This is the window in the top of an instrument's hood, through which staff watch the machine work.

It lies under a metal frame. Take positions from the hood's front face and its middle. The frame's side flanges are 28 mm wide, with 974 mm between them, and the bends outside them leave 1,017.8 mm of flat. A rear strip covers everything from 412 mm back. M4 studs point down from the frame: at 498 mm either side of the middle, 87, 257, 385 and 421 mm back; and at 167 mm either side, 421 mm back. The front window, 5 mm thick, ends flush with your top face; its back is 8 mm behind the hood's face, and the two should meet in a closed corner. Hinge flaps start 436 mm back.

The pane carries its own weight and the jolt of a closing lid. Allow for a 20 K swing in temperature and daily wiping with mild detergent. We build 100 a year.

A clear sheet about a metre wide, at 100 a year, is a laser job: flat acrylic, tinted blue, with no tool. Acrylic also cements well, which closes the corner with the front window.

The thickness follows from sag. Between front window and rear strip it spans 404 mm. A 5 mm sheet weighs 58 N/m² and sags about 0.6 mm there, taken as a simple strip. At 3 mm it would be 1.7 mm, since sag goes with the inverse square of the thickness, and that would show against the frame.

The pane is 1,017 x 425 mm. It starts at the front window's back, clears the side bends by 0.4 mm each and ends 3 mm ahead of the hinge flaps. Ten holes fit over the studs. They are 5.5 mm wide because acrylic grows more than aluminium: 498 mm x 0.000047 x 20 K = 0.47 mm from the middle to an edge stud, against 0.75 mm of play.

The part in CadQuery (millimetres):

```python
"""Top pane, drawn where it lies in the machine with the hood shut: the hood's front face is at y = 3, its middle at x = 730, and z counts up from the bench."""

import cadquery as cq

T_ALU = 3.04
T_PANE = 5
TOP = 715


def about(middle, half):
    return (middle - half, middle + half)


HOOD_X = (215, 1245)
HOOD_Y = (3, 460)
HOOD_MID = sum(HOOD_X) / 2
PANE_X = about(HOOD_MID, 508.5)
PANE_Y0, PANE_Y1, PANE_TOP = HOOD_Y[0] + T_ALU, 436, TOP - T_ALU
HOOD_EDGE_X, HOOD_THIRDS = about(HOOD_MID, 498), about(HOOD_MID, 167)
TOP_STUDS = [(x, y) for x in HOOD_EDGE_X for y in (90, 260, 388, 424)] + [(x, 424) for x in HOOD_THIRDS]

result = (
    cq.Workplane("XY", origin=(0, 0, PANE_TOP - T_PANE))
    .moveTo(HOOD_MID, (PANE_Y0 + T_PANE + PANE_Y1) / 2)
    .rect(PANE_X[1] - PANE_X[0], PANE_Y1 - (PANE_Y0 + T_PANE))
    .pushPoints(TOP_STUDS)
    .circle(5.5 / 2)
    .extrude(T_PANE)
)
```
